A robot's wheel carriage slides up and down on two fixed 12 mm steel rods. Each rod passes through an upper and a lower steel ear of the carriage, 5 mm thick, with a reamed 16 mm hole. Design the bearing between ear and rod. There are eight per robot, 800 a year, and one pattern for all would save stock.

Heights are from each ear's top face. Over the upper ear a fixed deck lies 52 mm up, and a coil spring (25 mm outside, 18.6 mm inside, 48 mm long as fitted) presses down from it. Under the lower ear a fixed plate lies 12 mm down. Between the ears there is 73 mm of free height.

The carriage must stop softly after 11 mm up and 3 mm down. At full travel each spring gives about 270 N and each bearing takes about 150 N sideways. Floor dust gets in and nobody will oil it.

Dry running on steel in dust, with soft end stops, points to acetal. At 800 a year it is turned from rod, with bore, press seat and groove cut in one chucking so that they run true.

One shape does every job. A 24 x 4 mm flange rests on the ear and seats the spring 48 mm below the deck. Above it a 16 mm nose centres the spring and ends 41 mm up, so it meets the deck after 11 mm. Below, a spigot reaches 9 mm down and meets the plate after 3 mm. The same piece goes into both ears, where the unused nose or spigot does no harm.

The spigot is 16.08 mm for a light press fit, and a groove just below the ear takes a circlip so that it cannot work out. The bore is 12.3 mm and the whole bush 50 mm long. The ear backs only 5 mm of that length, so the 150 N are reckoned over 12 x 5 mm: 2.5 MPa, which acetal still bears well in slow, short strokes.

CAD program (CadQuery, mm):

```python
"""Bush. The nose guides the spring and ends the bump, the spigot ends the droop; a circlip keeps it in the carriage."""

import cadquery as cq

PLATE_T, HEAVY_T = 4, 5
CHASSIS_Z = 22
FLOOR_Z = CHASSIS_Z + PLATE_T
DECK_Z = 168
DROOP, BUMP = 3, 11
CARRIAGE_EAR_Z = 33
CARRIAGE_TOP = 116
BUSH_SEAT, BUSH_GRIP, BUSH_BORE, BUSH_FLANGE_D, BUSH_FLANGE = 16, 0.08, 12.3, 24, 4
BUSH_SPIGOT, BUSH_NOSE = CARRIAGE_EAR_Z + HEAVY_T - FLOOR_Z - DROOP, DECK_Z - CARRIAGE_TOP - BUSH_FLANGE - BUMP
BUSH_GROOVE_W = 1.1
BUSH_GROOVE_D = 15.2
LEAD_IN = 0.5


def turned(*outline):
    """A solid of revolution about z; the outline is (diameter, z)."""
    return (
        cq.Workplane("XZ")
        .polyline([(d / 2, z) for d, z in outline])
        .close()
        .revolve(360, (0, 0, 0), (0, 1, 0))
    )


BUSH_NOSE_LINE = [(BUSH_SEAT - 2 * LEAD_IN, BUSH_FLANGE + BUSH_NOSE), (BUSH_SEAT, BUSH_FLANGE + BUSH_NOSE - LEAD_IN), (BUSH_SEAT, BUSH_FLANGE), (BUSH_FLANGE_D, BUSH_FLANGE), (BUSH_FLANGE_D, 0)]
BUSH_GROOVE_Z = -HEAVY_T - 0.2
BUSH_SPIGOT_LINE = [(BUSH_SEAT - 2 * LEAD_IN, -BUSH_SPIGOT), (BUSH_SEAT + BUSH_GRIP, LEAD_IN - BUSH_SPIGOT), (BUSH_SEAT + BUSH_GRIP, 0)]


def make_ring(bore_d, d, length):
    return cq.Workplane("XY").circle(d / 2).circle(bore_d / 2).extrude(length)


mouth, nose = BUSH_BORE + 2 * LEAD_IN, BUSH_FLANGE + BUSH_NOSE
bush = turned((BUSH_BORE, nose - LEAD_IN), (mouth, nose), *BUSH_NOSE_LINE, *BUSH_SPIGOT_LINE[::-1], (mouth, -BUSH_SPIGOT), (BUSH_BORE, LEAD_IN - BUSH_SPIGOT))
bush = bush.cut(make_ring(BUSH_GROOVE_D, BUSH_FLANGE_D, BUSH_GROOVE_W).translate((0, 0, BUSH_GROOVE_Z - BUSH_GROOVE_W)))

result = bush
```
